On each axis of a polishing machine, a lock nut clamps the inner rings of two bearings on the end of a ball screw. The nut cannot reach them directly, and this part bridges the distance.

Distances run from the outer bearing's face toward the motor:
- journal 12 mm in diameter, with an M12 × 1 thread from 6 to 20 mm;
- bearing inner ring, 17.1 mm outside diameter; the part must not touch the outer ring;
- fixed cap with a 22 mm bore, from 0 to 4 mm, its screw heads reaching 8 mm;
- lock nut 8 mm long and 20 mm in diameter, with a 16.5 mm nose, tightened by a hook spanner;
- coupling from 23 mm.

It turns with the screw at 600 rpm and passes up to 2,150 N of thrust. Three per machine make 600 a year.

The length decides this part. Below 6 mm the nut would run off the start of the thread, and above 12 mm it would overhang the end. At 8 mm the nut sits from 8 to 16 mm, fully on the thread and level with the tops of the cap's screw heads, so a hook spanner can swing.

The outside diameter is 16.5 mm. That matches the nut's nose, stays within the 17.1 mm inner ring and leaves 2.75 mm all round inside the fixed cap. The 12.1 mm bore slides over the journal.

The ring's area is 99 mm², so 2,150 N gives 22 MPa, which C45 carries easily along with the nut's clamping force. The sleeve is turned from bar and blackened against rust.

CAD program (CadQuery, mm):

```python
"""Screw spacer."""

import cadquery as cq

SPACER_D, SPACER_BORE, SPACER_L = 16.5, 12.1, 8
bore = SPACER_BORE
outside = SPACER_D
length = SPACER_L

result = (
    cq.Workplane("XY")
    .circle(outside / 2)
    .circle(bore / 2)
    .extrude(length)
)
```
